This part joins a mower's cutting disc to its motor shaft. It runs at 2,800 rpm in wet grass and passes 0.3 N m at peak, in both directions. It must run true, and come off for service.

Datum: the disc's upper face, on the axis, z up. The 10 mm shaft comes from above. At z = 10 mm it steps down, with a shoulder, to a hexagon 7 mm across flats, which ends at z = -2 mm and has an M4 thread in its end. The axial screw has a 9.4 mm flange.

The disc is a 3 mm plastic moulding with a 12.2 mm bore and three 4.5 mm holes on a 19 mm circle, for M4 screws from below. A fixed shield begins 11.7 mm above the datum. We need 50,000 a year.

Running true and coming apart again decide this one. I turn it from 6061-T6 bar, which doesn't rust and takes the M4 threads directly. Spigot and bore are cut in one chucking, so the disc is centred on the same axis as the shaft.

The hexagon is broached 7.05 mm across flats and takes the torque in both directions. The hub is 12.5 mm long over its spigot, and the shaft's hexagon only 12 mm, so the axial screw bears on the hub and draws it up against the shoulder. A 45 degree lead-in at the top keeps the hexagon's edge off the corner of that shoulder.

The 28 mm flange leaves 2.5 mm of metal outside the three M4 threads and is 10 mm thick, enough for 9 mm of screw. The 12 mm spigot is 2.5 mm high and ends inside the disc's 3 mm thickness.

The part in build123d (millimetres):

```python
"""Blade hub. An axial screw draws it up the spindle's hexagon, against the shoulder; z counts from the face that the disc lies on."""

import math
from build123d import *

DRAFT = 1
HUB_D = 28
HUB_H = 10
HUB_PCD = 19
SPIGOT_D = 12
SPIGOT_H = 2.5
SPINDLE_HEX = 7


def lean(height, draft):
    return abs(height) * math.tan(math.radians(draft))


def polar(radius, angle):
    return radius * math.cos(math.radians(angle)), radius * math.sin(math.radians(angle))


def outlines(corners, levels, least=0.4):
    """One closed wire for each level (z, inset): the outline moved inward, its corners rounded about the same centres, and none to less than least."""
    points = [Vector(c[0], c[1]) for c in corners]
    hand = math.copysign(1, sum(a.cross(b).Z for a, b in zip(points, points[1:] + points[:1])))
    wires = []
    for z, inset in levels:
        bends = []
        for k, point in enumerate(points):
            a, b = (point - points[k - 1]).normalized(), (points[(k + 1) % len(points)] - point).normalized()
            turn = math.atan2(a.cross(b).Z, a.dot(b))
            at = point + Vector(-a.Y - b.Y, a.X + b.X) * (hand * inset / (1 + a.dot(b))) + Vector(0, 0, z)
            if len(corners[k]) < 3 or not corners[k][2]:
                bends.append([at])
                continue
            convex = hand * math.copysign(1, turn)
            radius = max(corners[k][2], least + max(convex * level[1] for level in levels)) - convex * inset
            run, rise = radius * math.tan(abs(turn) / 2), radius * (1 / math.cos(turn / 2) - 1)
            bends.append([at - a * run, at + (b - a).normalized() * rise, at + b * run])
        edges = []
        for bend, following in zip(bends, bends[1:] + bends[:1]):
            edges += [Edge.make_three_point_arc(*bend)] if len(bend) == 3 else []
            edges.append(Edge.make_line(bend[-1], following[0]))
        wires.append(Wire(edges))
    return wires


def stack(corners, levels, at=Plane.XY, least=0.4):
    """A solid through the outline at each level (z, inset)."""
    return Solid.make_loft(outlines(corners, levels, least), ruled=True).moved(at.location)


def prism(corners, z0, z1, draft=DRAFT, inset=0, at=Plane.XY, least=0.4):
    """The outline at z0, drawn to z1 with draft."""
    if draft:
        return stack(corners, [(z0, inset), (z1, inset + lean(z1 - z0, draft))], at, least)
    return Solid.extrude(Face(outlines(corners, [(z0, inset)], least)[0]), (0, 0, z1 - z0)).moved(at.location)


def post(x, y, d, z0, z1, draft=DRAFT, at=Plane.XY):
    """A round post or core pin, d across at z0, drawn to z1 with draft."""
    foot = Plane((x, y, z0), (1, 0, 0), (0, 0, z1 - z0))
    height = abs(z1 - z0)
    return (Solid.make_cone(d / 2, d / 2 - lean(height, draft), height, foot) if draft else Solid.make_cylinder(d / 2, height, foot)).moved(at.location)


def turned(profile, x=0, y=0):
    """A profile (r, z, radius) revolved about the upright through x, y."""
    return Solid.revolve(Face(outlines(profile, [(0, 0)])[0]).moved(Plane.XZ.location), 360, Axis.Z).moved(Pos(x, y))


def circle_of(count, radius, start=0):
    return [polar(radius, start + k * 360 / count) for k in range(count)]


def hexagon(across_flats, z0, z1):
    return prism(circle_of(6, across_flats / math.sqrt(3)), z0, z1, 0)


with BuildPart() as hub:
    add(turned([(0, -SPIGOT_H), (SPIGOT_D / 2 - 0.5, -SPIGOT_H), (SPIGOT_D / 2, 0.5 - SPIGOT_H), (SPIGOT_D / 2, 0),
                (HUB_D / 2 - 0.5, 0), (HUB_D / 2, 0.5), (HUB_D / 2, HUB_H - 0.5), (HUB_D / 2 - 0.5, HUB_H), (0, HUB_H)]))
    add([hexagon(SPINDLE_HEX + 0.05, -SPIGOT_H, HUB_H), post(0, 0, SPINDLE_HEX + 1.4, HUB_H, HUB_H - 1, 45)], mode=Mode.SUBTRACT)
    with Locations(*circle_of(3, HUB_PCD / 2, 60)):
        Hole(4 / 2)  # tapped M4

result = hub.part
```
